This part passes 2,000 N m, either way at 47 rpm, from a nutrunner's last four planets to its sliding output shaft. Along the axis from the front of the planets' space, the 33 mm planets and their washers fill 0 to 50 mm on 69 mm pins at 30 mm radius, 14 mm thick and 14.1 at the rear end, inside ring teeth of 87.6 mm and, from 50.5, an 82 mm bore; a 33 mm sun enters from behind, ahead of it a 39.7 mm washer. Bearings 50 × 7 and 55 × 9 begin at -107.5 and -23, with a 50 mm lip seal ahead and a fixed 51 mm tube between; the 8 × 32 × 38 splined shaft slides in as far as -7, where a sealed 38.9 mm disc, 4 mm thick, stops it, and the nose at -119 takes an M50×1 collar and a 44.8 mm ring 5.5 mm deep. It runs in grease; 150 a year.

Each pin takes 2,000 / 4 / 0.030 = 16.7 kN, so both its ends need support. Hub and cage are one piece of 42CrMo4, with no joint in the torque's path. It is turned, the windows milled, the spline broached, and seats and pin bores ground.

The cheeks are 13 mm thick in front and 9 behind. The cage is 86 mm across, 0.8 mm inside the ring's teeth, and tapers to 81 to enter the rear bore. Windows 36 mm wide clear the planets and leave four webs, which bear an estimated 330 MPa; that needs a fatigue test.

The pin seats are stepped, so a pin's race passes the rear cheek untouched. They end 2 mm short of the front cheek's front face, because through holes would cut into the bearing seat.

The spline is 106 mm long. Around it the 50 mm hub sees 122 MPa and clears the fixed tube by 0.5 mm. Circlip grooves secure the front bearing and the disc.

The model, in CadQuery:

```python
"""Output carrier."""

from math import atan2, cos, degrees, pi, radians, sin, sqrt
import cadquery as cq


def polar(r, angle):
    return r * cos(radians(angle)), r * sin(radians(angle))


class Round:
    """A shape turned about X. Steps run aft from start: (diameter, up to x), or (diameter, up to x, diameter there) for a cone."""

    def __init__(self, start, outside, inside, grooves=(), recesses=(), edge=0.5):
        self.start = start
        self.outside = outside
        self.inside = inside
        self.grooves = grooves  # outside: (root diameter, from x, width)
        self.recesses = recesses  # inside
        self.edge = edge  # lead-in chamfer

    def line(self, outer):
        """(x, radius) along the outside or the bore, with a chamfer on each proud corner."""
        steps, way = (self.outside, 1) if outer else (self.inside, -1)
        radii = [(s[0] / 2, (s[2] if len(s) > 2 else s[0]) / 2) for s in steps]
        points, x = [], self.start
        for k, (r0, r1) in enumerate(radii):
            to = steps[k][1]
            before = way * (r0 - radii[k - 1][1]) if k else r0
            after = way * (r1 - radii[k + 1][0]) if k + 1 < len(steps) else r1
            c0, c1 = (min(self.edge, round(0.4 * rise, 1)) if rise > 0.4 and r0 == r1 > 0 else 0 for rise in (before, after))
            points += [(x, r0 - way * c0), (x + c0, r0), (to - c1, r1), (to, r1 - way * c1)]
            x = to
        return list(dict.fromkeys(points))


class Stage:
    """A planetary stage with a fixed ring. x is where its cage's windows begin."""

    def __init__(self, x, module, counts, planets, face, cage, cheeks, sun_bore, window, pin):
        self.x = x
        self.cage = cage
        self.cheeks = cheeks  # front, rear
        self.sun_bore = sun_bore
        self.window = window  # width, corner radius
        self.pin = pin  # diameter, length
        self.planets = planets
        self.orbit = module * (counts[0] + counts[1]) / 2  # counts: sun, planet, ring
        self.angles = [360 * k / planets for k in range(planets)]
        self.gap = face + 2 * SHIM_T
        self.length = self.gap + cheeks[1]
        self.floor = round(sun_bore / 2 * cos(pi / planets) - 0.5, 1)


TIP_X = -167
GEAR_D = 106
STROKE = 60
EASY = 0.1
END_FLOAT = 0.2
SHAFT_FIT, BORE_FIT = 0.01, 0.02  # interference of k5 shafts and P7 bores
RELIEF = 1.6
SHIM_T = 1
FINAL = Stage(102, 1.5, (20, 20, 60), planets=4, face=48, cage=86, cheeks=(13, 9), sun_bore=40, window=(36, 4.2), pin=(14, 69))
NOSE_BEARING, NOSE_BEARING_X = (50, 65, 7, 55), -5.5  # 61810
MAIN_BEARING, MAIN_BEARING_X = (55, 72, 9, 61), 79  # 61811
NOSE_SEAT, MAIN_SEAT = (b[0] + SHAFT_FIT for b in (NOSE_BEARING, MAIN_BEARING))
SPLINES = 8
SPLINE_MINOR = 32
SPLINE_MAJOR = 38
SPLINE_W = 6
HUB_BORE = 34.5  # it clears the roots' fillets
SHAFT_L = 202
HUB_X, HUB_THREAD, HUB_MOUTH = -17, 50, (45, 5.7)
NOSE_X = HUB_X - FINAL.x
GUIDE_X = TIP_X + SHAFT_L + STROKE
GUIDE_T = 4
HUB_SPLINE, REAR_CHEEK_D = (NOSE_X + HUB_MOUTH[1], GUIDE_X - FINAL.x), 81
WEB_TAPER = (FINAL.gap - 9, FINAL.gap + 1)  # the cage narrows to its rear cheek by a cone, which ends past the roots of the webs
HUB_CLIP = (47, 55, 2)
GUIDE_CLIP = (35, 42.5, 1.75)
GUIDE_GROOVE = GUIDE_X + GUIDE_T - 0.1 - FINAL.x
GUIDE_BORE = 39
GUIDE_LEAD_IN = 1.4
OUTPUT_CARRIER = Round(NOSE_X, [(HUB_THREAD, HUB_SPLINE[0] - RELIEF), (HUB_THREAD, HUB_SPLINE[0], NOSE_SEAT), (NOSE_SEAT, MAIN_BEARING_X - FINAL.x),
                                (MAIN_SEAT, MAIN_BEARING_X + MAIN_BEARING[2] - FINAL.x), (60, -FINAL.cheeks[0]),
                                (FINAL.cage, WEB_TAPER[0]), (FINAL.cage, WEB_TAPER[1], REAR_CHEEK_D), (REAR_CHEEK_D, FINAL.length)],
                       [(HUB_MOUTH[0], HUB_SPLINE[0]), (HUB_BORE, HUB_SPLINE[1]), (GUIDE_BORE, GUIDE_GROOVE - GUIDE_LEAD_IN), (GUIDE_BORE, GUIDE_GROOVE, FINAL.sun_bore), (FINAL.sun_bore, FINAL.length)],
                       grooves=[(HUB_THREAD - RELIEF, HUB_SPLINE[0] - RELIEF, RELIEF), (HUB_CLIP[0], NOSE_BEARING_X - END_FLOAT - 2.05 - FINAL.x, 2.15)],
                       recesses=[(GUIDE_CLIP[1], GUIDE_GROOVE, 1.85)], edge=0.3)
PIN_HEAD_D = FINAL.pin[0] + EASY


def turned(shape):
    body = (
        cq.Workplane("XY")
        .polyline(shape.line(False) + shape.line(True)[::-1])
        .close()
        .revolve(360, (0, 0, 0), (1, 0, 0))
    )
    for d, x, width in shape.grooves:
        body = body.cut(cq.Workplane("YZ", origin=(x, 0, 0)).circle(GEAR_D / 2).circle(d / 2).extrude(width))
    for d, x, width in shape.recesses:
        body = body.cut(cq.Workplane("YZ", origin=(x, 0, 0)).circle(d / 2).extrude(width))
    return body


def hub_spline():
    """The outline of the hub's broach."""
    points = []
    for k in range(SPLINES):
        low, high = (degrees(atan2(SPLINE_W, sqrt(d**2 - SPLINE_W**2))) for d in (SPLINE_MINOR - 1, SPLINE_MAJOR))
        corners = [(SPLINE_MINOR - 1, -low), *((SPLINE_MAJOR, high * f) for f in (-1, -0.5, 0, 0.5, 1)), (SPLINE_MINOR - 1, low)]
        points += [polar(d / 2, 360 * k / SPLINES + a) for d, a in corners]
    return points


carrier = turned(OUTPUT_CARRIER)

broach = (
    cq.Workplane("YZ", origin=(HUB_SPLINE[0], 0, 0))
    .polyline(hub_spline())
    .close()
    .extrude(HUB_SPLINE[1] - HUB_SPLINE[0])
)
carrier = carrier.cut(broach)

window = (
    cq.Workplane("ZX", origin=(FINAL.gap / 2, FINAL.floor, 0))
    .rect(FINAL.window[0], FINAL.gap)
    .extrude(FINAL.cage / 2)
    .edges("|Y")
    .fillet(FINAL.window[1])
)
for angle in FINAL.angles:
    carrier = carrier.cut(window.rotate((0, 0, 0), (1, 0, 0), angle))

# The seats of the planets' pins, which are pressed in flush; the final stage's are blind and stepped.
for d, depth in [(FINAL.pin[0], FINAL.pin[1] + 1), (PIN_HEAD_D, FINAL.cheeks[1] + 1)]:
    seats = (
        cq.Workplane("YZ", origin=(FINAL.length, 0, 0))
        .polarArray(FINAL.orbit, 0, 360, FINAL.planets)
        .circle((d - BORE_FIT) / 2)
        .extrude(-depth)
    )
    carrier = carrier.cut(seats)

result = carrier
```
